- Carries the turret of a 100 kg palletizing robot on a concrete floor; 100 a year.
- Datum: turning axis and floor. Floor spot 800 x 800 mm, M20 anchors.
- Reducer: seat at height 100, sixteen M12 screws on a 326 circle; its Ø300 case reaches 30 below the seat.
- End stop, centred on -y: slider and buffers need radii 196 to 264, 84° each way, heights 25 to 100. Their cover (radii 177 to 285) takes sixteen M10 screws, at radii 186 and 275 and at 7, 21, 45 and 78° each way.
- Connector plate 330 x 56 on the +y side: face at 315, centre height 83, opening 280 x 40, M5 screws at ±154, ±18. Fourteen leads run from it to the axis and turn upward.
- Switch cam at radius 190, 150° from +x: two M8 screws 44 mm apart, square to the radius, with a 10 mm dowel midway. Two M8 earth studs on the deck, at x 205, y 155 and 175; their leads pass through the deck in a bush of Ø25 at x 160, y 165.
- A lug sweeps above height 123.
- Tilting moment 9.6 kN m; stop torque 16 kN m.

The shape is a wide foot, a round neck and a hollow for the leads, with a deep arc-shaped trough. Sand-cast iron gives all that in one piece at 100 a year. The foot is 720 mm across with clipped corners, 42 mm high inside a 52 mm rim. Eight 22 mm holes lie 393 mm from the axis, so the stop's 16 kN m puts 16 / (8 x 0.393) = 5.1 kN of shear on each anchor. The two holes at each corner, offset 235 and 315 mm from the axis, lie 113 mm apart; M20 anchors in concrete need about 100 mm, or it can split between them, and offsets of 262 and 310 mm would give only 68. Closer than three times their depth they also weaken each other's hold, so the pull is reckoned for each pair together. Between each hole and the nearest pocket under the foot stay 19 mm of iron; offsets of 225 and 310 mm would leave only 9.

The neck is 600 mm across and ends at 120 mm, 3 mm under the lug. Its deck is 30 mm thick, which gives the M12 screws full thread. The trough hangs below the deck with a 12 mm floor. It is cored 3 mm small, then milled, because the slider needs true walls. Outer walls have 1.5° of draft. A recess in the neck's top opens the reducer seat and the cover's seat to the cutter, and a roof is left over the connectors. Three pockets, 28 mm deep, lighten the foot from below.

The model, in build123d:

```python
"""Base."""

import math
from build123d import *

def sin(degrees):
    return math.sin(math.radians(degrees))


def cos(degrees):
    return math.cos(math.radians(degrees))


def tan(degrees):
    return math.tan(math.radians(degrees))


PITCH = {3: 0.5, 4: 0.7, 5: 0.8, 6: 1, 8: 1.25, 10: 1.5, 12: 1.75, 16: 2}
DOWEL, DOWEL_LONG, DOWEL_IN = 10, 30, 12  # ISO 2338, and how far it stands proud
LEAD_IN = 1
BASE_W, BASE_CLIP, BASE_H, RIM_H, RIM_W = 720, 70, 42, 52, 13
NECK_D, NECK_H, CAST_DRAFT, CAST_ROUND = 600, 120, 1.5, 4
CAVE_D, DECK_Z0, DECK_Z1, WELL_D, WELL_Y = 560, 70, 100, 574, 235
POCKET_W, POCKET_EDGE, POCKET_H = 410, 18, 28
ANCHOR_D, ANCHOR_SEAT, ANCHOR_AT = 22, 40, (235, 315)  # M20 floor anchors, 113 apart at each corner
ANCHOR_HOLES = [(i * a, j * b) for i in (-1, 1) for j in (-1, 1) for a, b in (ANCHOR_AT, ANCHOR_AT[::-1])]
PANEL_Y = 315
PANEL_Z = 83
PANEL_W = 330
PANEL_H = 56
PANEL_WINDOW, PANEL_SCREWS = (280, 40), [(x, y) for x in (-154, 154) for y in (-18, 18)]
THROAT_Y, THROAT_Z, RAMP = (190, 305), 106, ((180, 60), (250, 92))  # behind the window the leads dive under the deck
EARTH_AT = [(205, 155), (205, 175)]
EARTH_WAY, EARTH_BUSH = (160, 165), (21, 25, 12, 2)  # the studs' leads and lugs pass the deck in a bush: bore, outside, length, flange
GEAR_D = 300
GEAR_PCD = 326
GEAR_BOLTS = 16
TROUGH, TROUGH_Z, TROUGH_WALL, TROUGH_STOCK = ((196, 264), 84, 11), 25, 12, 3  # floor and walls are milled, in one set-up with the cover's seat
STOP_COVER_SCREWS = [(r * sin(way * a), -r * cos(a)) for r in (186, 275) for way in (-1, 1) for a in (7, 21, 45, 78)]
CAM_R = 190
CAM_ANGLE = 150
CAM_SCREWS = [(0, -22), (0, 22)]
UP, DOWN = (Align.CENTER, Align.CENTER, Align.MIN), (Align.CENTER, Align.CENTER, Align.MAX)
X, Y, Z = Vector(1, 0, 0), Vector(0, 1, 0), Vector(0, 0, 1)


def at(origin, z=Z, x=None):
    """A place with its own z, and x, along the given ways."""
    return Plane(origin, x_dir=x or (Y if abs(Vector(z).X) > 0.9 else X), z_dir=z).location


def spots(points, z=0):
    return [Pos(x, y, z) for x, y in points]


def ring(pcd, count, start=0):
    return [(pcd / 2 * cos(start + 360 * k / count), pcd / 2 * sin(start + 360 * k / count)) for k in range(count)]


def rounded(*corners):
    """A polygon (x, y, r) with its corners rounded."""
    face = Face(Wire.make_polygon([c[:2] for c in corners]))
    for x, y, r in corners:
        if r:
            face = face.fillet_2d(r, [face.vertices().sort_by_distance((x, y, 0))[0]])
    return face if face.normal_at().Z > 0 else -face


def sector(radii, half, corner=0):
    """Part of a ring, so many degrees to each side of -y."""
    inner, outer = (Edge.make_circle(r, start_angle=270 - half, end_angle=270 + half) for r in radii)
    face = Face(Wire([outer, Edge.make_line(outer @ 1, inner @ 1), inner, Edge.make_line(inner @ 0, outer @ 0)]))
    return face.fillet_2d(corner, face.vertices()) if corner else face


def hole(d, depth):
    Cylinder(d / 2, depth, align=DOWN, mode=Mode.SUBTRACT)


def tapped(d, depth):
    """A blind thread, with its core hole three pitches deeper."""
    hole(d, depth)
    hole(round(d - PITCH[d] + 0.01, 1), depth + 3 * PITCH[d])


def seat(d, depth, lead=LEAD_IN):
    """A bore with a lead-in."""
    hole(d, depth)
    Cone(d / 2, d / 2 + lead, lead, align=DOWN, mode=Mode.SUBTRACT)


def level(part, z):
    """The edges that lie in a plane across z."""
    return [e for e in part.edges() if e.bounding_box().size.Z < 0.001 and abs(e.center().Z - z) < 0.001]


CAM_AT, BARREL_AT = ring(2 * CAM_R, 2, CAM_ANGLE)
WAIST_CAM = Location((*CAM_AT, DECK_Z1), CAM_ANGLE)


def octagon(inset):
    half, clip = BASE_W / 2 - inset, BASE_CLIP - inset * (2 - math.sqrt(2))
    corners = [(half, half - clip), (half - clip, half)]
    return rounded(*[(x * cos(a) - y * sin(a), x * sin(a) + y * cos(a), CAST_ROUND + 2) for a in range(0, 360, 90) for x, y in corners])


def base_casting(stock=0):
    """Plate with its rim, neck, connector lug and the stop's trough, hollow from below; stock lies under the foot and on the lug."""
    with BuildPart() as p:
        extrude(Pos(0, 0, -stock) * octagon(-stock * tan(CAST_DRAFT)), RIM_H + stock, taper=CAST_DRAFT)
        extrude(Pos(0, 0, RIM_H) * octagon(RIM_W), BASE_H - RIM_H, taper=10, mode=Mode.SUBTRACT)
        with BuildSketch(Plane.XY.offset(BASE_H)) as neck:
            Circle(NECK_D / 2)
            with Locations((0, PANEL_Y + 3)):
                Rectangle(PANEL_W + 24, 120, align=(Align.CENTER, Align.MAX))
            fillet(neck.vertices().filter_by(lambda v: v.Y > 1), 12)
        extrude(amount=NECK_H - BASE_H, taper=CAST_DRAFT)
        for z in (BASE_H, RIM_H, NECK_H):
            fillet(level(p.part, z), CAST_ROUND - 1)
        with BuildPart(mode=Mode.SUBTRACT) as cave:
            with Locations((0, 0, -stock)):
                Cone(CAVE_D / 2 + stock * tan(2), CAVE_D / 2 - DECK_Z0 * tan(2), DECK_Z0 + stock, rotation=(0, 0, -90), align=UP)
            floor = TROUGH_Z - TROUGH_WALL
            with BuildPart(mode=Mode.SUBTRACT) as boss:
                extrude(Pos(0, 0, DECK_Z0) * sector((TROUGH[0][0] - TROUGH_WALL, NECK_D / 2), 90, 12), floor - DECK_Z0, taper=2)
                fillet(level(boss.part, floor), CAST_ROUND)
            fillet(level(cave.part, DECK_Z0), 2 * CAST_ROUND)
        with BuildPart(mode=Mode.SUBTRACT) as trough:
            (inner, outer), half, _ = TROUGH
            cored = sector((inner + TROUGH_STOCK, outer - TROUGH_STOCK), half - math.degrees(TROUGH_STOCK / inner))
            extrude(Pos(0, 0, NECK_H) * cored, TROUGH_Z + TROUGH_STOCK - NECK_H)
            draft(trough.faces().group_by(Axis.Z)[1], Plane.XY.offset(NECK_H), -CAST_DRAFT)
            fillet(trough.edges().filter_by(lambda e: e.center().Z < NECK_H - 1), CAST_ROUND + 1)
        with BuildPart(mode=Mode.SUBTRACT) as throat:
            more = stock * tan(2)
            with BuildSketch(Plane.XY.offset(-stock)):
                with Locations((0, sum(THROAT_Y) / 2)):
                    RectangleRounded(PANEL_WINDOW[0] + 14 + 2 * more, THROAT_Y[1] - THROAT_Y[0] + 2 * more, 12 + more)
            extrude(amount=THROAT_Z + stock, taper=2)
            with BuildSketch(Plane.YZ):
                Polygon(*RAMP, (RAMP[1][0] + 2, NECK_H), (RAMP[0][0], NECK_H), align=None)
            extrude(amount=PANEL_W, both=True, mode=Mode.SUBTRACT)
            fillet(throat.edges().filter_by(lambda e: e.bounding_box().min.Z > RAMP[0][1]), CAST_ROUND)
        with BuildPart(mode=Mode.PRIVATE) as pocket:
            with BuildSketch() as arch:
                with Locations((0, BASE_W / 2 - POCKET_EDGE)):
                    Rectangle(POCKET_W, 150, align=(Align.CENTER, Align.MAX))
                Circle(NECK_D / 2, mode=Mode.SUBTRACT)
                fillet(arch.vertices(), 14)
            extrude(amount=POCKET_H, taper=2)
            fillet(level(pocket.part, POCKET_H), CAST_ROUND)
            if stock:
                extrude(arch.sketch, -stock, taper=-2)
        with Locations(*(Rot(0, 0, a) for a in (90, 180, 270))):
            add(pocket.part, mode=Mode.SUBTRACT)
        fillet(ShapeList(level(p.part, floor)).sort_by_distance((0, -CAVE_D / 2, floor))[:1], CAST_ROUND / 2)
    return p.part


PANEL = at((0, PANEL_Y, PANEL_Z), Y, -X)


def connector_recess(stock=0):
    """Takes the flat for the connector plate off the lug, and opens the window behind it."""
    with BuildPart() as p:
        with Locations(PANEL * Pos(0, -PANEL_H / 2 - 2, stock)):
            Box(PANEL_W + 60, PANEL_H + 24, 10, align=(Align.CENTER, Align.MIN, Align.MIN))
        with BuildSketch(Plane(PANEL).offset(stock)):
            RectangleRounded(*PANEL_WINDOW, 5.5)
        extrude(amount=-20)
    return p.part


def well(inset=0):
    """The plan of the neck's recess; its flat leaves a roof over the connectors."""
    with BuildSketch(mode=Mode.PRIVATE) as plan:
        Circle(WELL_D / 2 - inset)
        split(bisect_by=Plane.XZ.offset(inset - WELL_Y))
        fillet(plan.vertices().group_by(Axis.Y)[-1], 30)
    return plan.face()


deck = DECK_Z1 - DECK_Z0
with BuildPart() as p:
    add(base_casting())
    extrude(Pos(0, 0, DECK_Z1) * well(), NECK_H - DECK_Z1, mode=Mode.SUBTRACT)
    extrude(Pos(0, 0, TROUGH_Z) * sector(*TROUGH), DECK_Z1 - TROUGH_Z, dir=Z, mode=Mode.SUBTRACT)
    with Locations((0, 0, DECK_Z1)):
        seat(GEAR_D + 0.05, deck)
        with Locations(ring(GEAR_PCD, GEAR_BOLTS)):
            hole(12, deck)
        with Locations(STOP_COVER_SCREWS):
            tapped(10, 21)
        with Locations(EARTH_AT):
            tapped(8, 16)
        with Locations(EARTH_WAY):
            hole(EARTH_BUSH[1], deck)
    with Locations(WAIST_CAM):
        seat(DOWEL, DOWEL_LONG - DOWEL_IN, 0.5)
        with Locations(CAM_SCREWS):
            hole(8, deck)
    with Locations(*spots(ANCHOR_HOLES, BASE_H)):
        hole(ANCHOR_D, BASE_H)
        hole(ANCHOR_SEAT, 1.5)
    add(connector_recess(), mode=Mode.SUBTRACT)
    with Locations(PANEL), Locations(PANEL_SCREWS):
        tapped(5, 12)

result = p.part
```
